This link connects a gimbal's pan motor to the roll motor behind and below it. y runs aft from the pan axis, z up from the roll axis.

The pan motor's cup, 55 mm across, has a slot 30.1 mm wide along y, with its roof at z = 149. A plate pinches the link from below at z = 136. For balancing, the link must slide 19 mm forward and 7 mm aft, and stop there; the plate has a central boss 6 mm across and 1.5 mm high.

The roll motor's tongue, 30 mm wide, has its rear face at y = 109 from z = 34 to 56, with M3 screws at z = 45, x = ±9. Its neck lies under z = 34 from y = 109 to 124, with a wire hole at x = -8.5, y = 119.

A 4 mm cable runs from the pan axis to that hole and must be replaceable. Ahead of y = 60, stay above z = 130, clear of the swinging camera. The lower joint carries 4.5 N m. 200 per year.

The cable has to lie inside and still come out for repair, so I mill the link from solid 6061 and open a channel from one flank for a screwed-on cover. A tube would hide the cable but couldn't be pinched safely in the cup.

The horizontal part is 30 x 13 mm. Ahead of y = 14 it is solid but for an 8 mm slot for the wires and a shallow groove in each flank. That slot runs from y = -10 to 22. The boss stands in it and stops the link after 7 mm aft or 19 mm forward, before the wires are caught. An M3 hole underneath takes a second stop screw. Five ticks, 3 mm apart, make the balance scale.

Behind the cup the link slopes down to the tongue. The channel is 17.7 mm deep, with edge walls mostly 1.8 mm thick and 11 mm of solid metal on the far flank for stiffness. Near the cup the upper wall is 5.6 mm, to hold an M2 cover screw. The flank is sunk 1.3 mm so the cover lies within the slot's width.

CAD program (CadQuery, mm):

```python
"""Pan arm. Ahead of y = 14 it is solid but for the wire slot and grooves; behind that a wire channel is milled from its right flank, which is at -x. The pan axis is x = y = 0; the roll axis lies at z = 149 here, not at z = 0."""

import math
import cadquery as cq

TAP_DRILL = {2: 1.6, 2.5: 2.05, 3: 2.5, 4: 3.3, 5: 4.2}
PAN_Z = 314
LINK_W = 30
LINK_T = 13
LINK_WALL = 1.8
COVER_SEAT = 1.3
WIRE_SLOT = (-10, 22)
COVER_FROM = 14
CHANNEL_FROM = 16
PAN_WIDENS = 46
SCREW_WALL = 5.6
CUP_SLOT = -16
PAN_ARM_TOP, PAN_ARM_NOSE, POST_FRONT, POST_BACK, KNEE_Z = PAN_Z + CUP_SLOT, -55, 103, 124, 216
LAP_LOW, LAP_TOP, LAP_Y = 183, 205, 109
LAP_SCREWS = [(-9, 194), (9, 194)]
NOSE_GROOVE = (-45, -18)
GROOVE_DEEP = 1.5
PAN_TICKS = range(30, 43, 3)
TICK_DEEP = 0.3
PAN_STOP_AT = (9.5, 55)
PAN_COVER_SCREWS = [(PAN_WIDENS - 1, PAN_ARM_TOP - SCREW_WALL / 2), (70.5, 279), (107, 213)]  # their heads clear the cup over the whole scale
PAN_SLANT = [(76, 266.5), (102, 221.5)]
FRONT = "XZ"  # sketches in x and z; distances run toward -y
SIDE = "YZ"  # sketches in y and z; distances run toward +x


def tapped_holes(thread, face, to, at, plane="XY"):
    """Blind threads from face to to; the tap drill goes one diameter further."""
    core, beyond = TAP_DRILL[thread], math.copysign(thread, to - face)
    threads = cq.Workplane(plane).workplane(offset=face).pushPoints(at).circle(thread / 2).extrude(to - face)
    drills = cq.Workplane(plane).workplane(offset=to).pushPoints(at).circle(core / 2).extrude(beyond)
    return threads.union(drills)


def outline(points, r=0):
    """A sketch through corners (u, v) or (u, v, radius)."""
    corners = [p[:2] for p in points]
    s = cq.Sketch().polygon([*corners, corners[0]])
    for p in points:
        radius = p[2] if len(p) > 2 else r
        if radius:
            s = s.reset().vertices(cq.selectors.NearestToPointSelector((*p[:2], 0))).fillet(radius)
    return s.reset()


def prism(points, low, high, r=0, plane="XY"):
    return cq.Workplane(plane).workplane(offset=low).placeSketch(outline(points, r)).extrude(high - low)


def pan_arm_side():
    low = PAN_ARM_TOP - LINK_T
    return [(PAN_ARM_NOSE, PAN_ARM_TOP), (76, PAN_ARM_TOP, 9), (POST_BACK, KNEE_Z, 20), (POST_BACK, LAP_LOW), (LAP_Y, LAP_LOW), (LAP_Y, LAP_TOP + 0.1), (POST_FRONT, LAP_TOP + 0.1),
            (POST_FRONT, KNEE_Z, 12), (63, low, 6.5), (PAN_ARM_NOSE, low)]


half, low = LINK_W / 2, PAN_ARM_TOP - LINK_T
face, top, throat, under = COVER_SEAT - half, PAN_ARM_TOP - LINK_WALL, PAN_ARM_TOP - SCREW_WALL, low + LINK_WALL

arm = prism(pan_arm_side(), -half, half, plane=SIDE).faces("<Y").edges("|Z").fillet(11)

cover_seat = cq.Workplane("XY", origin=(-half, COVER_FROM, LAP_LOW - 1)).box(
    COVER_SEAT, POST_BACK + 1 - COVER_FROM, PAN_ARM_TOP - LAP_LOW + 2, centered=False)
channel = prism(
    [(CHANNEL_FROM, throat, 2.7), (PAN_WIDENS, throat), (PAN_WIDENS + 5, top), (75, top, 7), (POST_BACK - LINK_WALL, KNEE_Z - 0.5, 18),
     (POST_BACK - LINK_WALL, LAP_LOW - 5, 0), (LAP_Y + 4.5, LAP_LOW - 5, 0), (LAP_Y + 4.5, KNEE_Z - 2), *PAN_SLANT[::-1], (76, 275), (69, under), (CHANNEL_FROM, under, 2.7)],
    face, 4, 4.2, SIDE)
wire_slot = (
    cq.Workplane("XY").workplane(offset=low)
    .center(0, sum(WIRE_SLOT) / 2)
    .slot2D(WIRE_SLOT[1] - WIRE_SLOT[0], 8, 90)
    .extrude(LINK_T)
)
arm = (
    arm.cut(cover_seat)
    .cut(channel)
    .cut(wire_slot)
    .cut(tapped_holes(3, -LAP_Y, -LAP_Y - 5.5, LAP_SCREWS, FRONT))
    .cut(tapped_holes(2, face, face + 5, PAN_COVER_SCREWS, SIDE))
)

for side in (-1, 1):
    groove = (
        cq.Workplane(SIDE).workplane(offset=side * half)
        .center(sum(NOSE_GROOVE) / 2, low + LINK_T / 2)
        .slot2D(NOSE_GROOVE[1] - NOSE_GROOVE[0], LINK_T - 5)
        .extrude(-side * GROOVE_DEEP)
    )
    arm = arm.cut(groove)

# the balance scale
ticks = (
    cq.Workplane(SIDE).workplane(offset=half - TICK_DEEP)
    .pushPoints([(y, low + 2) for y in PAN_TICKS])
    .slot2D(6, 1.2, 90)
    .extrude(TICK_DEEP)
)
arm = arm.cut(ticks)
arm = arm.cut(tapped_holes(3, low, low + 7.5, [PAN_STOP_AT]))  # a screw's head backs up the cup plate's boss

result = arm
```
